The inner half of a right-hand aileron swings ±20° on a 3 mm rod. Measure outboard from the half's inner end, on the hinge line. Fixed hinge ribs leave 183 mm between them. The wing's surfaces continue over the aileron, whose trailing edge is 58 mm behind the hinge at the inner end and 51 mm at the outer. Brass bushes, 4.5 mm outside and 5 mm long, run on the rod at both ends. A pushrod's fork with a 2.3 mm slot drives it, 144.5 mm out and 17 mm below the hinge line; its 2 mm pin runs in a bush of 3.5 mm outside diameter. The servo can push with 74 N. A wing web stands 10 mm ahead of the hinge. It works in rain and sun; 60 a year.

Low weight behind the hinge matters, and so does a lever that can't work loose. Powder-printed PA12 gives a hollow surface with the horn in one piece.

The half is 182 mm long, with 0.5 mm of play at each end. Its nose is round about the hinge, 8.8 mm in radius tapering to 8.0, so it turns past the web with about 1 mm to spare. The nose is solid round a 4.7 mm bore, into which the bushes are bonded.

Behind it the lower wall is about 1.3 mm thick and the upper one 1.0 to 1.6 mm, and both ends are open, so loose powder falls out. The last 12 mm before the trailing edge are solid.

The horn is 2 mm thick to fit the fork. It is about 11 mm wide where it leaves the surface: 74 N × 8.9 mm / 40 mm³ = 16 MPa in the horn itself, about a third of the nylon's strength. But only the front 5.6 mm of its root stands on the solid nose; the rest lies over the hollow. On the nose alone the root would see 74 N × 8.9 mm / 10.5 mm³ = 63 MPa, more than the nylon's 48 MPa. So a 2 mm rib stands in the hollow in line with the horn, from the nose to 14 mm behind the hinge line, and joins both walls. It backs the rest of the root, which ends 9.5 mm behind the hinge line, so the full width carries and the 16 MPa holds there too. The rib adds 0.2 g, and the hollow stays open behind it.

The model, in FreeCAD:

```python
"""Aileron inner right.

The origin is the wing root's leading edge; x runs forward, y to port and z up.
The half's inner end is at y = -1446.5, and its hinge line at x = -132, z = 2.2.
"""

import FreeCAD as App
import Part
from FreeCAD import Vector
import math

SIDES = (1, -1)  # upper, lower
SEAM = 0.08  # each of the wing's two skins stops this far short of the seam between them
JOINT_Y = 620
TIP_Y = 1860
SKIN = 1.2
CAMBER = 0.015
ROOT, TIP = (0, 222, 33), (-8, 166, 22)
SPAR_Z = 2.2
AILERON_X = -132
HINGE_YS = (1442, 1824)
HINGE_T = 8
BAY_Y = 1633
BAY_ARM = 42
END_PLAY = 0.5
HINGE_BUSH = (4.5, 5)
HORN_BUSH = 3.5
BUSH_PLAY = 0.2
ARM_L = 17
ARM_T = 2
HORN_RIB = 14  # the rib inside, in line with the horn, ends this far behind the hinge line


def rod(start, way, d, length):
    return Part.makeCylinder(d / 2, length, start, way)


def foil(section, s, camber=CAMBER, edge=SKIN + SEAM):
    """A point of a four-digit aerofoil: s runs from -1 at the trailing edge below, round the nose, to 1 above."""
    nose, chord, thick = section
    u = s * s
    half = 5 * thick * (0.2969 * abs(s) - 0.126 * u - 0.3516 * u ** 2 + 0.2843 * u ** 3 - 0.1036 * u ** 4) + edge * u
    return Vector(nose - u * chord, 0, math.copysign(half, s) + 4 * camber * chord * u * (1 - u))


def foil_z(section, x, side):
    return foil(section, side * math.sqrt((section[0] - x) / section[1])).z


def wing_at(y):
    share = max(abs(y) - JOINT_Y, 0) / (TIP_Y - JOINT_Y)
    return tuple(a + (b - a) * share for a, b in zip(ROOT, TIP))


def flap_wire(section, hinge_x, hinge_z):
    """A control surface's section: a round nose on the hinge, and the aerofoil behind it."""
    r = min(side * (foil_z(section, hinge_x, side) - hinge_z) for side in SIDES)
    end = section[0] - section[1]
    top, low = ([Vector(hinge_x, 0, hinge_z + side * r), *(Vector(x, 0, foil_z(section, x, side)) for x in ((hinge_x + end) / 2, end))] for side in SIDES)
    return Part.Wire([
        Part.Arc(low[0], Vector(hinge_x + r, 0, hinge_z), top[0]).toShape(),
        Part.Arc(*top).toShape(),
        Part.LineSegment(top[2], low[2]).toShape(),
        Part.Arc(*low[::-1]).toShape(),
    ])


def horn():
    """About the hinge, in the link's plane."""
    points = [(1, -2), (-14, -2), (-3, -ARM_L), (2.5, -ARM_L), (1, -2)]
    outline = Part.makePolygon([Vector(x, -ARM_T / 2, z) for x, z in points])
    arm = Part.Face(outline).extrude(Vector(0, ARM_T, 0))
    eye = Vector(0, -ARM_T / 2, -ARM_L)
    boss = rod(eye, Vector(0, 1, 0), 2 * 3.3, ARM_T)
    boss.rotate(eye, Vector(0, 1, 0), -90)  # puts the round face's seam inside the arm
    hole = rod(eye - Vector(0, 1, 0), Vector(0, 1, 0), HORN_BUSH + BUSH_PLAY, ARM_T + 2)
    return arm.fuse(boss).removeSplitter().cut(hole)


def hinge_bore(start, way, length):
    return rod(start, way, HINGE_BUSH[0] + BUSH_PLAY, length)


AILERON_YS = [(a + HINGE_T / 2 + END_PLAY, b - HINGE_T / 2 - END_PLAY) for a, b in ((HINGE_YS[0], BAY_Y), (BAY_Y, HINGE_YS[1]))]
AILERON_HORN_YS = (BAY_Y - BAY_ARM, BAY_Y + BAY_ARM)


def aileron(k):
    """The inner (0) or outer (1) half of the port aileron."""
    y0, y1 = AILERON_YS[k]
    horn_at = Vector(AILERON_X, AILERON_HORN_YS[k], SPAR_Z)
    rooms = []
    for y in (y0 - 1, y1 + 1):
        section = wing_at(y)
        xs = (AILERON_X - 4, section[0] - section[1] + 12)
        points = [Vector(x, y, foil_z(section, x, side) - side * SKIN * 1.1) for side in SIDES for x in xs[::side]]
        rooms.append(Part.makePolygon(points + points[:1]))

    flaps = [flap_wire(wing_at(y), AILERON_X, SPAR_Z).translated(Vector(0, y, 0)) for y in (y0, y1)]
    part = Part.makeLoft(flaps, True, True)
    part = part.fuse(horn().translated(horn_at)).removeSplitter()

    # leaves the rib that carries the horn's root
    rib = Part.makeBox(2 * HORN_RIB, ARM_T, 2 * ARM_L, horn_at - Vector(HORN_RIB, ARM_T / 2, ARM_L))
    room = Part.makeLoft(rooms, True, True).cut(rib)
    part = part.cut(room)
    return part.cut(hinge_bore(Vector(AILERON_X, y0, SPAR_Z), Vector(0, 1, 0), y1 - y0))


shape = aileron(0)

result = shape.mirror(Vector(0, 0, 0), Vector(0, 1, 0))
Part.show(result)
```
